The two pads of a wearable seat are tied together by a tongue in a sleeve; you have the sleeve, 20,000 a year. Datum: centre of its swivel on the right-hand beam; x right, y forward, z up.

**Swivel.** A 10.2 mm stud comes in along y, with a 4 mm pin, 24 long, through it along z. The sleeve rocks 13° each way on that pin. The beam's plate stands at y 16.5, and the stud's boss, 16.4 mm across, ends at y 7.5. Below, two faces of the beam 12 mm from the stud's axis fall 13° to either side; they must stop the beam's splay at 13° inward and 52° outward.

**Tongue.** It is 17.8 mm round, along x from the left. Its tip lies at x −47 at the widest setting and 26 mm deeper at the narrowest. It turns 90° each way as the wearer walks. A sprung catch on its back, 6.4 mm long, 5.8 wide and reaching radius 11.3, its outer edge bevelled 0.8 mm at 45° at both ends, must hold at x −67, −54 and −41 and release under a fingertip.

The pull is up to 180 N, outdoors.

The sleeve has to guide a turning tongue and hold it lengthwise at three places. I mould it in PA6-GF30 and ream the bore to 18 mm, which leaves 0.2 mm of play. The mouth is at x −83, so 36 mm of tongue stays inside at the widest setting.

Three slits open to the back at the catch's stations. Each runs on round the bore as a groove, so the catch keeps its hold through the whole 90° of stride and never acts as a stop. A dish over each slit lets a fingertip reach the catch. The mouth flares at 30° and presses the catch in when the halves are pushed together.

At the swivel the sleeve becomes a hollow block, 24 mm high to match the pin. Toward the beam's plate it is rounded to 16.2 mm about the pin, which clears the plate by 0.3 mm, and flats beside the round end the rocking at 13°. Its lower outer corner is cut back, so the beam can splay 52° before the faces meet.

The part in FreeCAD (millimetres):

```python
"""Connector sleeve."""

import math

import FreeCAD as App
import Part
from FreeCAD import Vector

SPLAY = 2  # each leg, outward
PAD_SPAN = 150  # between the pads' centres, at the widest setting
DRAFT = 1
CORE_DRAFT = 0.5
WALL = 3.5
PLAY = 0.3  # sliding faces, a side
PIN_PLAY = 0.3  # running bores, on the diameter; a grooved pin's crests pass them
LEAD_IN = 0.5
BEAM_HALF = 20.6
LAND = 93
STEP = (81, 230.5)  # where the back steps down to the connector's plate
SWIVEL = (73, 243)
STUD_D = 10.2
ROLL, ROLL_PIN_D = 13, 4  # each way: the seat's middle passes over a foot before a leg reaches this; grooved pin ISO 8742
ROCKER_R = LAND - WALL - PLAY - SWIVEL[0]
SPLAY_IN, SPLAY_OUT = 15, 50  # each leg; the two together go further than the hips, so that no step loads their stops
GABLE = SPLAY_IN - SPLAY
BLOCK_H, BLOCK_DEEP, BLOCK_OUTER = 24, 20, 16
BLOCK_WALL, BLOCK_BAYS, BLOCK_RIB = 3, (13, 15.4), (3, 5.5)  # a rib on each side of the stud centres it: its width and its end
BLOCK_NOTCH_X, BLOCK_NOTCH_W, BLOCK_REBATE_X, BLOCK_REBATE = (-8, -0.5), 2.2, 4.5, (4, 1.5)  # in the upper back edge; the last is height and depth
BORE_D, BORE_END, BORE_FLARE = 18, 20, (10.7, 30)  # reamed; the mouth's radius and angle press the catch in
SLEEVE_R, SLEEVE_BACK, SLEEVE_FRONT, SLEEVE_X = 13.8, 12, 11.3, (29, 83)
CATCH_X, CATCH_SIZE, WIDTH_STEP, WIDTHS = 83, (6.4, 5.8), 13, 3
CATCH_R = 11.3
SLIT_RAMP = 25
FINGER_R, FINGER_REACH = 7.5, 9.5  # a dish over each slit lets a fingertip press the catch to this radius
FAR = 500  # past every piece


def slope(angle):
    return math.tan(math.radians(angle))


def across(width):
    return (-width / 2, width / 2)


def oblong(xs, zs, y, r=0):
    """A rectangle's wire at y, with its corners rounded to r."""
    (x1, x2), (z1, z2) = sorted(xs), sorted(zs)
    if not r:
        return Part.makePolygon([Vector(x1, y, z1), Vector(x2, y, z1), Vector(x2, y, z2), Vector(x1, y, z2), Vector(x1, y, z1)])
    k = r * (1 - math.sqrt(0.5))
    return Part.Wire([
        Part.LineSegment(Vector(x1 + r, y, z1), Vector(x2 - r, y, z1)).toShape(),
        Part.Arc(Vector(x2 - r, y, z1), Vector(x2 - k, y, z1 + k), Vector(x2, y, z1 + r)).toShape(),
        Part.LineSegment(Vector(x2, y, z1 + r), Vector(x2, y, z2 - r)).toShape(),
        Part.Arc(Vector(x2, y, z2 - r), Vector(x2 - k, y, z2 - k), Vector(x2 - r, y, z2)).toShape(),
        Part.LineSegment(Vector(x2 - r, y, z2), Vector(x1 + r, y, z2)).toShape(),
        Part.Arc(Vector(x1 + r, y, z2), Vector(x1 + k, y, z2 - k), Vector(x1, y, z2 - r)).toShape(),
        Part.LineSegment(Vector(x1, y, z2 - r), Vector(x1, y, z1 + r)).toShape(),
        Part.Arc(Vector(x1, y, z1 + r), Vector(x1 + k, y, z1 + k), Vector(x1 + r, y, z1)).toShape(),
    ])


def drafted(xs, zs, start, end, r=0, draft=DRAFT):
    """An oblong drawn at y = start and raised to y = end, narrowing by the draft."""
    inset = abs(end - start) * slope(draft)
    far_xs = (min(xs) + inset, max(xs) - inset)
    far_zs = (min(zs) + inset, max(zs) - inset)
    far = oblong(far_xs, far_zs, end, r - inset if r else 0)
    return Part.makeLoft([oblong(xs, zs, start, r), far], True, True)


def pin_bore(d, length):
    """A bore along Z through length, with a lead-in at both mouths."""
    r, end = d / 2, length / 2
    lead = end - LEAD_IN
    half = [(r, lead), (r + 2 * LEAD_IN, end + LEAD_IN), (0, end + LEAD_IN)]
    points = [Vector(x, 0, z) for x, z in half + [(x, -z) for x, z in half[::-1]]]
    profile = Part.Face(Part.makePolygon(points + points[:1]))
    return profile.revolve(Vector(0, 0, 0), Vector(0, 0, 1), 360)


def past_corner(angle, distance, start, end):
    """All that lies beyond a line across the block's lower outer corner."""
    beyond = drafted(across(2 * BLOCK_H), (-distance, -BLOCK_H), start, end)
    return beyond.rotated(Vector(0, 0, 0), Vector(0, -1, 0), angle)


def rocker():
    """The block seen along its pin. It is round toward the beam's plate, between two flats that end the roll."""
    lean, half = math.radians(ROLL) - PLAY / BEAM_HALF, BLOCK_DEEP / 2
    ridge = ROCKER_R / math.cos(lean)
    foot = (ridge - half) / math.tan(lean)
    x, y, z = ROCKER_R * math.sin(lean), ROCKER_R * math.cos(lean), -BLOCK_H
    flats = Part.makePolygon([
        Vector(-x, y, z), Vector(-foot, half, z), Vector(-FAR, half, z), Vector(-FAR, -half, z),
        Vector(FAR, -half, z), Vector(FAR, half, z), Vector(foot, half, z), Vector(x, y, z),
    ])
    crown = Part.Arc(Vector(x, y, z), Vector(0, ROCKER_R, z), Vector(-x, y, z)).toShape()
    return Part.Face(Part.Wire(flats.Edges + [crown])).extrude(Vector(0, 0, 2 * BLOCK_H))


def connector_block(length, hollow):
    """The block that swivels and rocks on the beam, cored as far as hollow."""
    half, stop, front = BLOCK_DEEP / 2, SPLAY_OUT + SPLAY - GABLE, ROCKER_R + 1
    step = STEP[0] - SWIVEL[0]
    rim, (rebate_h, rebate_deep), (rib_w, rib_end) = BLOCK_H / 2 - front * slope(DRAFT), BLOCK_REBATE, BLOCK_RIB

    # Widest at y = 0, where the mould parts.
    xs, zs = (-length, BLOCK_OUTER), across(BLOCK_H)
    block = drafted(xs, zs, 0, front, 4).fuse(drafted(xs, zs, 0, -front, 4)).removeSplitter()
    block = block.common(rocker())
    block = block.makeFillet(3.5, [e for e in block.Edges if e.CenterOfMass.y < -half + 0.001])

    notches = [(x - BLOCK_NOTCH_W / 2, x + BLOCK_NOTCH_W / 2) for x in BLOCK_NOTCH_X] + [(BLOCK_REBATE_X, length - 2 * BLOCK_WALL)]
    for a, b in notches:
        block = block.cut(drafted((-b, -a), (BLOCK_H / 2 - rebate_h, BLOCK_H), -half, rebate_deep - half))

    for angle in (stop / 2, stop):
        block = block.cut(past_corner(angle, rim, front, step - BLOCK_OUTER * slope(ROLL)))  # it turns past the beam's step

    for a, b in ((BLOCK_WALL - BLOCK_OUTER, BLOCK_BAYS[0]), (BLOCK_BAYS[1], hollow)):
        block = block.cut(drafted((-b, -a), across(BLOCK_H - 2 * BLOCK_WALL), front, BLOCK_WALL - half, 1.5))

    for side in (-1, 1):
        block = block.fuse(drafted(across(rib_w), (side * STUD_D / 2, side * (BLOCK_H / 2 - 1)), 2 - half, rib_end, 0.6, CORE_DRAFT))
    block = block.removeSplitter()

    return block.cut(pin_bore(ROLL_PIN_D + PIN_PLAY, BLOCK_H))


def sleeve_bore():
    """The reamed bore, with its flared mouth."""
    (flare, angle), r = BORE_FLARE, BORE_D / 2
    profile = Part.Face(Part.makePolygon([
        Vector(-SLEEVE_X[1], 0, 0),
        Vector(-SLEEVE_X[1], flare, 0),
        Vector(-SLEEVE_X[1] + (flare - r) / slope(angle), r, 0),
        Vector(-BORE_END, r, 0),
        Vector(r * slope(31) - BORE_END, 0, 0),
        Vector(-SLEEVE_X[1], 0, 0),
    ]))
    return profile.revolve(Vector(0, 0, 0), Vector(1, 0, 0), 360)


def sleeve_slits():
    """One for each width, open to the back."""
    r, wide = CATCH_R + PLAY, CATCH_SIZE[0] + 2 * PLAY
    places = [CATCH_X - PAD_SPAN + k * WIDTH_STEP for k in range(WIDTHS)]

    def polar(radius, a, side=1):
        return Vector(-SLEEVE_X[1], radius * math.cos(a), side * radius * math.sin(a))

    # The drafted end walls run into the round, and the round into the ramps.
    tip = polar(BORE_D / 2 - LEAD_IN, math.radians(SLIT_RAMP))
    lean = math.atan2(tip.y, 1.5 * r - tip.z)
    a1 = math.radians(90 - 2 * CORE_DRAFT)
    a2 = lean + math.acos(1.5 * math.sin(lean))
    end = r + SLEEVE_R * slope(CORE_DRAFT)
    x = -SLEEVE_X[1]
    back = Part.makePolygon([polar(r, a1, -1), Vector(x, -SLEEVE_R, -end), Vector(x, -SLEEVE_R, end), polar(r, a1)])
    ramps = Part.makePolygon([polar(r, a2), tip, Vector(x, tip.y, -tip.z), polar(r, a2, -1)])
    upper = Part.Arc(polar(r, a1), polar(r, (a1 + a2) / 2), polar(r, a2)).toShape()
    lower = Part.Arc(polar(r, a2, -1), polar(r, (a1 + a2) / 2, -1), polar(r, a1, -1)).toShape()
    section = Part.Face(Part.Wire(back.Edges + [upper] + ramps.Edges + [lower]))
    section = section.extrude(Vector(SLEEVE_X[1] - SLEEVE_X[0], 0, 0))

    slits = []
    near = (wide + 0.2) / 2
    far = near - 2 * SLEEVE_R * slope(CORE_DRAFT)
    for x in places:
        wedge = Part.Face(Part.makePolygon([
            Vector(x - near, -SLEEVE_R, -SLEEVE_R),
            Vector(x + near, -SLEEVE_R, -SLEEVE_R),
            Vector(x + far, SLEEVE_R, -SLEEVE_R),
            Vector(x - far, SLEEVE_R, -SLEEVE_R),
            Vector(x - near, -SLEEVE_R, -SLEEVE_R),
        ])).extrude(Vector(0, 0, 2 * SLEEVE_R))
        slits.append(wedge.common(section))
        slits.append(Part.makeCylinder(FINGER_R, 2 * r, Vector(x, -FINGER_REACH - FINGER_R, -r)))
    return slits


def sleeve_tube():
    """Elliptic, with fuller round shoulders toward the front."""
    x, c = -SLEEVE_X[1], SLEEVE_R - SLEEVE_FRONT
    ellipse = Part.Ellipse(Vector(x, 0, SLEEVE_R), Vector(x, SLEEVE_BACK, 0), Vector(x, 0, 0))

    # where the shoulders meet the ellipse again
    z = 2 * c * SLEEVE_R**2 / (SLEEVE_R**2 - SLEEVE_BACK**2) - SLEEVE_R
    u = math.acos(z / SLEEVE_R)
    y = SLEEVE_BACK * math.sin(u)
    a = (math.atan2(z - c, y) + math.pi / 2) / 2
    mid_y, mid_z = SLEEVE_FRONT * math.cos(a), c + SLEEVE_FRONT * math.sin(a)

    profile = Part.Wire([
        Part.ArcOfEllipse(ellipse, math.pi, 2 * math.pi).toShape(),
        Part.Arc(Vector(x, 0, SLEEVE_R), Vector(x, mid_y, mid_z), Vector(x, y, z)).toShape(),
        Part.ArcOfEllipse(ellipse, u, math.pi - u).toShape(),
        Part.Arc(Vector(x, y, -z), Vector(x, mid_y, -mid_z), Vector(x, 0, -SLEEVE_R)).toShape(),
    ])
    return Part.Face(profile).extrude(Vector(SLEEVE_X[1] - SLEEVE_X[0], 0, 0))


def make_connector_sleeve():
    sleeve = sleeve_tube().fuse(connector_block(SLEEVE_X[0] + 2, SLEEVE_X[0] - BLOCK_WALL)).removeSplitter()
    for slit in sleeve_slits():
        sleeve = sleeve.cut(slit)
    return sleeve.cut(sleeve_bore()).removeSplitter()


result = make_connector_sleeve()
Part.show(result)
```
